A small brushed motor needs the first gear of a reduction train. Heights are from the motor's front face.

- The motor's shaft is 1 mm in diameter and ends at 2.6 mm. Its nose stands 0.7 mm high.
- The gear drives a wheel of 35 teeth, module 0.3, 20 degrees, profile shift -0.75, tip 10.65 mm, its teeth thinned by 0.04 mm for backlash. The centres are 6.35 mm apart, and the wheel's face lies from 1.7 to 2.5 mm.
- The reduction is between 4.3 and 4.5.
- A roof lies at 2.85 mm, and the room round the shaft is 3.7 mm across.
- The motor reverses often, runs at up to 16,000 rpm and stalls at 2.3 mN m.
- There is no space for a screw or a key.
- 100,000 a year are needed.

Only 8 teeth give a reduction in the range, 4.375. So few teeth undercut badly, so the profile is shifted by +0.4. This also raises the root circle to 1.89 mm, which leaves 0.45 mm of metal round the shaft. Without the shift it would be 0.33 mm.

At stall the tooth force is 2.3 mN m / 1.18 mm, about 2 N, so free-cutting brass is enough. The pinion is turned and drilled from bar, reamed, and hobbed on its bore so that the teeth run true.

A press fit holds it: the bore is 0.985 mm to H5, for 0.015 mm of grip at nominal size. A chamfer at the lower end starts it on the shaft. The pinion is 1.6 mm long, twice the wheel's face, which gives the press more length. It ends flush with the shaft, 0.25 mm under the roof.

The model, in CadQuery:

```python
"""Motor pinion. Its origin is the middle of its lower end, 1 mm above the motor's front face."""

from math import acos, cos, degrees, pi, radians, sin, tan
import cadquery as cq

MODULE, PRESSURE_ANGLE = 0.3, 20
PINION_TEETH = (8, 0.4, 3.2, 0)
BREAK = 0.1
MOTOR_PINION_L, MOTOR_PINION_BORE = 1.6, 0.985


def tip_d(teeth):
    return teeth[2]


def polar(radius, turn):
    return radius * cos(radians(turn)), radius * sin(radians(turn))


def gear_outline(teeth):
    """Involute teeth, the first centred on +x. They run a little past the tip circle, which the blank sets."""
    count, shift, tip, thinning = teeth
    angle = radians(PRESSURE_ANGLE)
    pitch_r, root_r, end_r = MODULE * count / 2, MODULE * (count / 2 - 1.25 + shift), tip / 2 + MODULE / 20
    thickness = MODULE * (pi / 2 + 2 * shift * tan(angle)) - thinning

    def flank(r):
        roll = acos(min(pitch_r * cos(angle) / r, 1))
        return degrees(thickness / (2 * pitch_r) + tan(angle) - angle - tan(roll) + roll)

    radii = [root_r + (end_r - root_r) * k / 5 for k in range(6)]
    outline = cq.Workplane("XY")
    for turn in (360 * k / count for k in range(count)):
        rising, falling = ([polar(r, turn + side * flank(r)) for r in radii] for side in (-1, 1))
        outline = (
            outline.spline(rising)
            .lineTo(*falling[-1])
            .spline(falling[::-1])
            .threePointArc(polar(root_r, turn + 180 / count), polar(root_r, turn + 360 / count - flank(root_r)))
        )
    return outline.close()


r, tip = MOTOR_PINION_BORE / 2, tip_d(PINION_TEETH) / 2

blank = (
    cq.Workplane("XY")
    .circle(tip)
    .circle(r)
    .extrude(MOTOR_PINION_L)
    .faces("<Z")
    .edges(cq.selectors.RadiusNthSelector(0))
    .chamfer(BREAK)
)

result = gear_outline(PINION_TEETH).extrude(MOTOR_PINION_L).intersect(blank)
```
